Grit that a brush roller throws backward must not escape under the machine. We want a soft edge behind the roller that steers it up into the suction mouth.

Datum: the floor, straight below the roller's axis. The roller is 39 mm across and its axis is 19 mm up. The mouth in the guard is 164 mm wide. The guard's underside is 3.5 mm above the floor as far as 19 mm behind the axis. From there it rises backward at 26° for another 14 mm, and that slope is yours to fix to. Two latch notches, each 19 mm wide, cut into it from 24 mm behind the axis backward; keep clear of them. Stay at least 2 mm away from the roller's fins.

The edge drags over tiles, wood and carpet at 0.3 m/s, wet or dry, and must not scratch. The roller and guard float together, so the height above the floor holds. 100,000 a year.

A flat strip is enough, because the guard's slope already points at the floor. Fixed to that slope and run on forward past its lower end, the strip meets the floor by itself. Its free length is 6.2 mm: 6.2 × sin 26° is 2.7 mm, and the strip's own thickness adds 0.9 mm. Together they cover the 3.5 mm gap and press about 0.1 mm onto the floor. On a flat floor the tip stands 3 mm from the fins. Carpet tufts can press the strip flat under the guard, which puts its tip 12.8 mm behind the roller's axis and 15.5 mm below it: √(12.8² + 15.5²) − 19.5 leaves 0.6 mm. The fins still pass, but the 2 mm asked is missed there. To keep it on carpet too, the guard's mouth edge, slope and notches must all sit 2.2 mm farther back.

The other 4.8 mm is the glued band, which ends just ahead of the latch notches. The strip is 160 mm long, 2 mm short of the mouth at each end.

EPDM sheet 1 mm thick bends over joints and tufts, stands water and detergent, and doesn't mark floors as a hard edge would. A steel-rule die cuts it in one stroke, with 0.5 mm corner radii; moulding would add nothing to a plain rectangle.

The model, in FreeCAD:

```python
"""Guard lip. It runs on from the guard's raked underside down to the floor, behind the roller.

Drawn flat: y = 0 is the lower end of the guard's slope, the free edge lies toward -y, and the face at z = LIP_T is the glued one.
x = 0 is the robot's middle; the mouth runs from x = -63 to 101.
"""

import FreeCAD as App
import Part
from FreeCAD import Vector

ROLLER_FROM = -62.0
ROLLER_TO = 99.0
LIP, LIP_T, LIP_FREE = 11.0, 1.0, 6.2

lip = Part.makeBox(ROLLER_TO - (ROLLER_FROM + 1), LIP, LIP_T, Vector(ROLLER_FROM + 1, -LIP_FREE, 0))
upright = [e for e in lip.Edges if abs(e.Vertexes[0].Z - e.Vertexes[-1].Z) > LIP_T / 2]
lip = lip.makeFillet(0.5, upright)

result = lip
Part.show(result)
```
